- Hides the raw upper edge of a plywood wall inside a desk. The edge shows, and hands brush it, whenever the lid above is open.
- The wall is 18 mm thick. Its straight, level edge runs 485 mm from the desk's left side to a notch.
- The shut lid lies 4 mm above that raw edge. It must stay at least 0.5 mm clear of the cover, or its hinges will bind.
- The cover carries no load beyond a hand's touch.
- It should look like the teak around it, indoors, through dry winters and damp summers.
- One per desk, 300 a year.

With 4 mm between wall and lid, a 3 mm strip leaves 1 mm free, twice the least clearance. A 0.6 mm veneer would also hide the plies, but would leave a slot of 3.4 mm under the lid.

Solid teak matches its surroundings all the way through, so a knock does not show a different wood. The strip is crosscut to 485 mm from planed stock, 18 mm wide like the wall, glued on and varnished. The grain runs along its length, where wood hardly moves with the seasons. It needs no other shaping.

CAD program (FreeCAD, mm):

```python
"""Wall lipping."""

import FreeCAD as App
import Part
from FreeCAD import Vector

WIDTH = 1000
SIDE_T = 22
BOARD = 18
INNER = WIDTH / 2 - SIDE_T
DRAWER_PLAY = 1
BAND_T = 3
BAY_W, BAY_X = INNER - BOARD / 2, (INNER + BOARD / 2) / 2
DRAWER_W = BAY_W - 2 * DRAWER_PLAY
DRAWER_T = 9
NOTCH_W = 15
NOTCH_XS = [BAY_X + s * (DRAWER_W - DRAWER_T) / 2 for s in (-1, 1)]
STEP_X = NOTCH_XS[0] - NOTCH_W / 2
length = INNER + STEP_X
width = BOARD
height = BAND_T

result = Part.makeBox(length, width, height, Vector(-length / 2, 0, 0))
Part.show(result)
```
